This plate crosses a bridge and guides an upright ram. Datum: ram centre line, mid-height of the bridge rails; positions are (right, up), seen from the front.

- Guide blocks, 90 × 98, M8 at 72 × 52. Behind, lying crosswise: −185 and 211, up ±125. In front, upright: ±90, up −312.5, −62.5, 187.5.
- Drives on 135 × 115 plates with a 68 nose: crosswise drive in front at (211, −41), ram drive behind at (−35.5, 305.5). Each seats 16 mm from its own axis' block seats, on the opposite face.
- Cylinder mast in front at −160, M8, up −212.5 to 467.5.
- A chain bracket passes through between −135 and −105, above 304.
- 30 mm buffers meet the left and right edges, up 46.5.
- The ram's end stop, 30 × 50, seats in front at (41, −247.5), level with the block seats there; two M10 screws from behind, 26 apart upright.

Wiring sets the small holes. Tool force: 300 N, 1,430 below datum. Dusty; 12 a year.

Everything hangs on two sets of block seats and two drive seats, so one plate cut from both faces beats a weldment. The blank is 515 × 880 × 25 mm. Finished in 7075 aluminium it weighs about 24 kg; steel would be about 68 kg, all of it moving. The alloy is also strong enough for M8 threads only 12 mm deep.

Block seats are 3.5 mm deep and drive recesses 5.5 mm. That leaves 25 − 3.5 − 5.5 = 16 mm between them, the distance the drives need. The seats are 92 mm wide for 90 mm blocks, so each block can be pushed against one edge.

Two M8 holes of the lower right block, at (185, −89) and (237, −89), lie behind the crosswise drive's recess. Blind like the others, they would be 16.5 mm deep with their drill points and break through its floor by 0.5 mm, so these two are drilled and tapped right through the 16 mm. Deburr them so that the drive plate lies flat.

The right side widens into a wing only where it carries two blocks and a drive. Slots 72 mm wide pass the reducer noses. A slot open at the top lets the chain bracket through, and a notch 29 mm deep lets the left buffer in, which gains that much travel.

CAD program (CadQuery, mm):

```python
"""Saddle plate, lying on its back: x runs right, y up and z to the front, from the brief's datum. Heights such as SADDLE_TOP count from the floor."""

import math
import cadquery as cq

BACK = cq.Vector(0, 1, 0)
UP = cq.Vector(0, 0, 1)
FRONT = -BACK
DOWN = -UP
PITCH = {3: 0.5, 4: 0.7, 5: 0.8, 6: 1, 8: 1.25, 10: 1.5, 20: 2.5}
TAP_DRILL = {3: 2.5, 4: 3.3, 5: 4.2, 6: 5, 8: 6.8, 10: 8.5}
CLEARANCE = {3: 3.4, 4: 4.5, 5: 5.5, 6: 6.6, 8: 9, 10: 11, 12: 13, 20: 22}
PLATE_T = 20
BED_T = 5
HEIGHT = 1590
BLOCK_W = 90
BLOCK_L = 98
BLOCK_H = 42
BLOCK_ALONG = 52
BLOCK_ACROSS = 72
SEAT_SHIFT = 1  # a seat lies off centre, so that its blocks bear on one edge
SEAT_W, SEAT_L = BLOCK_W + 2 * SEAT_SHIFT, BLOCK_L + 6
PAD_STOCK, GRIND = 10, 0.5
PAD_T = PAD_STOCK - GRIND
SEAT_H = BED_T + PAD_T
LEAD = 160
PINION_R = LEAD / math.tau
RACK = 24
RACK_BACK = 22
RACK_MID = RACK_BACK - RACK / 2
DRIVE_PLATE_L = 135
DRIVE_PLATE_W = 115
DRIVE_SCREWS = (108, 86)
PINION_WAY_W, PINION_WAY_BACK = 72, 6
X_SEAT = HEIGHT + SEAT_H
CARRIAGE_SEAT = 4
CARRIAGE_Z = X_SEAT + BLOCK_H - CARRIAGE_SEAT
CARRIAGE_TOP = CARRIAGE_Z + PLATE_T
SOLE_T = 15
SOLE_Z = CARRIAGE_TOP + BED_T
OVERRUN = 3
BRIDGE_H = 320
BRIDGE_FOOT = SOLE_Z + SOLE_T
BRIDGE_Z = BRIDGE_FOOT + BRIDGE_H / 2
Y_RAIL_SPAN = 250
Y_PITCH_LINE = 1827
Y_DRIVE_X, Y_DRIVE_Z = 211, Y_PITCH_LINE - PINION_R
Y_BLOCK_X = (-185, Y_DRIVE_X)
Y_STOP_Z = 1889
Y_SWITCH_X = (-192, 246)
Y_SWITCH_SCREWS = 32
SADDLE_LEFT, SADDLE_RIGHT, WING_RIGHT = -245, 165, 270
SADDLE_BOTTOM, SADDLE_TOP, WING_BOTTOM, WING_TOP, SADDLE_R = 1472, 2352, 1645, 2048, 10
SADDLE_T, SADDLE_SEAT, RECESS, RECESS_LEFT, RECESS_Z = 25, 3.5, 5.5, 150, (1725, 1888)
Z_RECESS = (DRIVE_PLATE_L + 20, DRIVE_PLATE_W + 8)
Y_WAY_UP = 44
STOP_NOTCH_X, STOP_NOTCH_W = -216, 60  # takes the left buffer
LUG_WAY_X, LUG_WAY_Z, HOSE_AT = (-135, -105), 2115, (-196, 2100)  # the chain lug and the air hose pass the plate
LEAD_GROOVE, LEAD_GROOVE_AT = (16, 150), (30, 1970)  # the Y switches' leads are potted in it where they cross the rail
HUB_AT, HUB_SCREWS = (100, 2105), 100
Z_DOWN, Z_UP, Z_RAIL_SPAN, Z_BLOCK_Z, Z_BLOCK_PITCH = 450, 350, 180, 1780, 250
Z_DRIVE_X, Z_DRIVE_Z = -RACK_MID - PINION_R, 2148
Z_RACK_L, Z_RACK_Z = 960, 2145
Z_STOP_X = 41
Z_STOP_Z = 1595
Z_STOP_W = 30
Z_STOP_H = 50
Z_STOP_SCREWS = 26
Z_CAM_W, Z_CAM_X, Z_CAM_Z = 12, 55, 2611
Z_SWITCHES = [(0, Z_RACK_Z - Z_RACK_L / 2 + Z_UP + OVERRUN),  # the upper limit runs off the rack
              (Z_CAM_X, Z_CAM_Z - Z_CAM_W / 2 - Z_DOWN - OVERRUN)]  # the lower one meets the cam
CYLINDER_X = -160
MAST_SCREW_Z = (1630, 1830, 2130, 2310)
Y_ARM_X = -195
ARM_SCREWS = 30
Y_ARM_SCREW_Z = 2062
WING_CLIP_X = 186
FACE_CLIPS = [(WING_CLIP_X, 1968), (144, 1855)]
SADDLE_EARTH = (-225, 2260)


def row(count, pitch, middle=0):
    return [middle + (k - (count - 1) / 2) * pitch for k in range(count)]


def corners(spans, u=0, v=0):
    return [(a, b) for a in row(2, spans[0], u) for b in row(2, spans[1], v)]


def holes(mouths, along, d, depth, core=0, core_depth=0):
    """Like holes, drilled from their mouths."""
    if core:
        end = [(core / 2, depth), (core / 2, core_depth), (0, core_depth + 0.3 * core)]
    else:
        end = [(0, depth)]
    right = cq.Vector(1, 0, 0)
    hole = (
        cq.Workplane(cq.Plane((0, 0, 0), right, right.cross(along)))
        .polyline([(0, 0), (d / 2, 0), (d / 2, depth), *end])
        .close()
        .revolve(360, (0, 0), (0, 1))
        .solids()
        .val()
    )
    return cq.Compound.makeCompound([hole.translate(cq.Vector(*mouth)) for mouth in mouths])


def clear(size, mouths, along, depth):
    return holes(mouths, along, CLEARANCE[size], depth)


def tapped(size, mouths, along, depth, blind=False):
    if blind:
        return holes(mouths, along, size, depth, TAP_DRILL[size], depth + 2 * PITCH[size])
    return holes(mouths, along, size, depth)


def on_saddle(points, depth):
    """Places on the saddle plate, whose back is z = 0 and whose origin lies between the Y rails."""
    return [(x, z - BRIDGE_Z, depth) for x, z in points]


Y_BLOCKS = [(x, z) for x in Y_BLOCK_X for z in row(2, Y_RAIL_SPAN, BRIDGE_Z)]
Z_BLOCKS = [(x, z) for x in row(2, Z_RAIL_SPAN) for z in row(3, Z_BLOCK_PITCH, Z_BLOCK_Z)]
Y_BLOCK_SCREWS = [p for at in Y_BLOCKS for p in corners((BLOCK_ALONG, BLOCK_ACROSS), *at)]
BEHIND_RECESS = [(x, z) for x, z in Y_BLOCK_SCREWS if x > RECESS_LEFT and RECESS_Z[0] < z < RECESS_Z[1]]  # too little is left here for a blind hole
Y_BLOCK_TAPS = tapped(8, on_saddle([p for p in Y_BLOCK_SCREWS if p not in BEHIND_RECESS], SADDLE_SEAT), UP, 12, blind=True)
Y_BLOCK_THROUGH_TAPS = tapped(8, on_saddle(BEHIND_RECESS, SADDLE_SEAT), UP, SADDLE_T - SADDLE_SEAT - RECESS)
Z_BLOCK_TAPS = tapped(8, on_saddle([p for at in Z_BLOCKS for p in corners((BLOCK_ACROSS, BLOCK_ALONG), *at)], SADDLE_T - SADDLE_SEAT), DOWN, SADDLE_T - SADDLE_SEAT)
Y_DRIVE_TAPS = tapped(8, on_saddle(corners(DRIVE_SCREWS[::-1], Y_DRIVE_X, Y_DRIVE_Z), SADDLE_T - RECESS), DOWN, SADDLE_T - RECESS)
Z_DRIVE_TAPS = tapped(8, on_saddle(corners(DRIVE_SCREWS, Z_DRIVE_X, Z_DRIVE_Z), RECESS), UP, SADDLE_T - RECESS)
Y_SWITCH_TAPS = tapped(4, on_saddle([(x, Y_STOP_Z) for at in Y_SWITCH_X for x in row(2, Y_SWITCH_SCREWS, at)], 0), UP, 8, blind=True)
HUB_TAPS = tapped(4, on_saddle([(x, HUB_AT[1]) for x in row(2, HUB_SCREWS, HUB_AT[0])], 0), UP, 8, blind=True)
Y_ARM_TAPS = tapped(6, on_saddle([(x, Y_ARM_SCREW_Z) for x in row(2, ARM_SCREWS, Y_ARM_X)], 0), UP, 12, blind=True)
SADDLE_EARTH_TAP = tapped(6, on_saddle([SADDLE_EARTH], 0), UP, 12, blind=True)
MAST_HOLES = clear(8, on_saddle([(CYLINDER_X, z) for z in MAST_SCREW_Z], 0), UP, SADDLE_T)
Z_STOP_HOLES = clear(10, on_saddle([(Z_STOP_X, z) for z in row(2, Z_STOP_SCREWS, Z_STOP_Z)], 0), UP, SADDLE_T)
FACE_CLIP_TAPS = tapped(5, on_saddle(FACE_CLIPS, SADDLE_T), DOWN, 8, blind=True)
WING_CLIP_TAP = tapped(5, on_saddle([(WING_CLIP_X, WING_TOP)], SADDLE_T / 2), FRONT, 8, blind=True)
SADDLE_FRONT_HOLES = [Z_BLOCK_TAPS, Y_DRIVE_TAPS, FACE_CLIP_TAPS, WING_CLIP_TAP]
SADDLE_BACK_HOLES = [Y_BLOCK_TAPS, Y_BLOCK_THROUGH_TAPS, Z_DRIVE_TAPS, Y_SWITCH_TAPS, HUB_TAPS, Y_ARM_TAPS, SADDLE_EARTH_TAP, MAST_HOLES, Z_STOP_HOLES,
                     tapped(12, on_saddle(Z_SWITCHES, 0), UP, SADDLE_T), holes(on_saddle([HOSE_AT], 0), UP, 11, SADDLE_T)]
SADDLE_BACK_POCKETS = [  # name, middle, size, corner radius, depth
    *[("seat of a Y block", (x, z - SEAT_SHIFT), (SEAT_L, SEAT_W), SADDLE_R, SADDLE_SEAT) for x, z in Y_BLOCKS],
    ("recess of the Z drive", (Z_DRIVE_X, Z_DRIVE_Z), Z_RECESS, SADDLE_R, RECESS),
    ("groove of the leads", LEAD_GROOVE_AT, LEAD_GROOVE, 7, RECESS),
]
SADDLE_FRONT_POCKETS = [
    ("recess of the Y drive", ((RECESS_LEFT + WING_RIGHT) / 2 + SADDLE_R, sum(RECESS_Z) / 2),
     (WING_RIGHT - RECESS_LEFT + 2 * SADDLE_R, RECESS_Z[1] - RECESS_Z[0]), SADDLE_R, RECESS),
    ("seat of the Z stop", (Z_STOP_X, Z_STOP_Z), (Z_STOP_W + 16, Z_STOP_H + 0.2), 7, SADDLE_SEAT),
]


def saddle_blank():
    (left, right), (lower, upper) = LUG_WAY_X, row(2, STOP_NOTCH_W, Y_STOP_Z)
    outline = [(SADDLE_LEFT, SADDLE_BOTTOM), (SADDLE_RIGHT, SADDLE_BOTTOM), (SADDLE_RIGHT, WING_BOTTOM), (WING_RIGHT, WING_BOTTOM),
               (WING_RIGHT, WING_TOP), (SADDLE_RIGHT, WING_TOP), (SADDLE_RIGHT, SADDLE_TOP),
               (right, SADDLE_TOP), (right, LUG_WAY_Z), (left, LUG_WAY_Z), (left, SADDLE_TOP), (SADDLE_LEFT, SADDLE_TOP),
               (SADDLE_LEFT, upper), (STOP_NOTCH_X, upper), (STOP_NOTCH_X, lower), (SADDLE_LEFT, lower)]
    return (
        cq.Workplane("XY")
        .polyline([p[:2] for p in on_saddle(outline, 0)])
        .close()
        .extrude(SADDLE_T)
        .edges("|Z")
        .fillet(SADDLE_R)
        .pushPoints([(Y_DRIVE_X, Y_DRIVE_Z + (Y_WAY_UP - PINION_WAY_BACK) / 2 - BRIDGE_Z)])
        .slot2D(Y_WAY_UP + PINION_WAY_BACK + PINION_WAY_W, PINION_WAY_W, 90)
        .cutThruAll()
        .pushPoints([(Z_DRIVE_X - PINION_WAY_BACK / 2, Z_DRIVE_Z - BRIDGE_Z)])
        .slot2D(PINION_WAY_BACK + PINION_WAY_W, PINION_WAY_W)
        .cutThruAll()
    )


saddle = saddle_blank()

# seats of the Z blocks
saddle = saddle.cut(
    cq.Workplane("XY", origin=(-SEAT_SHIFT, (SADDLE_BOTTOM + SADDLE_TOP) / 2 - BRIDGE_Z, SADDLE_T))
    .rarray(Z_RAIL_SPAN, 1, 2, 1)
    .box(SEAT_W, SADDLE_TOP - SADDLE_BOTTOM, 2 * SADDLE_SEAT)
)

for face, pockets in ((0, SADDLE_BACK_POCKETS), (SADDLE_T, SADDLE_FRONT_POCKETS)):
    for _, middle, size, radius, depth in pockets:
        saddle = saddle.cut(
            cq.Workplane("XY", origin=on_saddle([middle], face)[0])
            .box(*size, 2 * depth)
            .edges("|Z")
            .fillet(radius)
        )

for group in SADDLE_FRONT_HOLES + SADDLE_BACK_HOLES:
    saddle = saddle.cut(group)

result = saddle
```
